How fast a hydraulic prosthetic knee straightens depends on an adjustable throttle inside the cylinder's hollow rod; design its moving member. Measured up from the rod's lower end, a 6 mm reamed bore runs to 62.5 mm. Oil enters by 2 mm side holes at 62 mm and leaves upward through a 2.5 mm throat whose edge is at 64.2 mm. Below the rod, a 6 mm round cam turns in a groove 4 mm wide, its axis 4 mm under the datum and its throw 0.3 mm. It should vary the opening for the oil about threefold. Oil at up to 570 bar presses the member onto the cam and must not leak past it. 1,500 a year.

The oil pushes down with 57 MPa × 28.3 mm² = 1.6 kN, onto a narrow cam. That calls for hardened 420 stainless, turned from bar. The foot is 3.6 mm across, to enter the 4 mm groove, and carries 158 MPa above its chamfered tip. The tip meets the round cam on a line, so wear there is to be tested.

The cam lifts the stem by twice its throw, 0.6 mm. I therefore end the stem in a 45° cone that stands 0.85 mm below the throat's edge at the lowest setting and 0.25 mm at the highest. Beside the side holes the stem is waisted to 3.8 mm, so that oil can get round it.

At the lower end a land of 5.96 mm fits closely in the bore. Its groove holds an O-ring and, on the low-pressure side, a 0.7 mm back-up ring that keeps the O-ring out of the gap. The long part between is 5.9 mm, so only the land needs the close fit.

CAD program (OpenSCAD, mm):

```openscad
// Extension stem.

$fn = 96;

CAM_Z = -4;
CAM_LOBE = 6;
CAM_THROW = 0.3;
ROD_FOOT = 0;
ROD_BORE = 6;
SIDE_PORT = 62;
THROAT_D = 2.5;
STEM_LAND = 5.96;
STEM_D = 5.9;
STEM_NECK = 3.8;
STEM_SEAL = 5;
STEM_BACKUP = 0.7;
STEM_GAP = 0.85;  // the cam narrows the gap at the throat to 0.25
POINT = 0.5 / tan(59);  // height of a drill's point, in diameters
REAM_STOCK = 0.2;
REAM_SHORT = 0.7;

// The four corners of a groove, going up the outside.
function groove(d, root, at, width) = [
    [d / 2, at - width / 2],
    [root / 2, at - width / 2],
    [root / 2, at + width / 2],
    [d / 2, at + width / 2]
];

STEM_FOOT = CAM_Z + CAM_LOBE / 2 - CAM_THROW;
STEM_GROOVE = ROD_BORE - 1.6;
STEM_LAND_TOP = STEM_SEAL + 2;
THROAT_EDGE = SIDE_PORT + 0.5 + REAM_SHORT + POINT * (ROD_BORE - REAM_STOCK - THROAT_D);

land = STEM_LAND / 2;
r = STEM_D / 2;
neck = STEM_NECK / 2;
apex = THROAT_EDGE - STEM_GAP + THROAT_D / 2;

module stem() {
    rotate_extrude()
        polygon([
            [0, STEM_FOOT],
            [1.5, STEM_FOOT],
            [1.8, STEM_FOOT + 0.3],
            [1.8, ROD_FOOT + 0.5],
            [land, ROD_FOOT + 1.7],
            each groove(STEM_LAND, STEM_GROOVE, STEM_SEAL - STEM_BACKUP / 2, 1.3 + STEM_BACKUP),
            [land, STEM_LAND_TOP],
            [r, STEM_LAND_TOP],
            [r, SIDE_PORT - 4],
            [neck, SIDE_PORT - 2.5],
            [neck, apex - neck],
            [0.75, apex - 0.75],
            [0, apex - 0.75]
        ]);
}

stem();
```
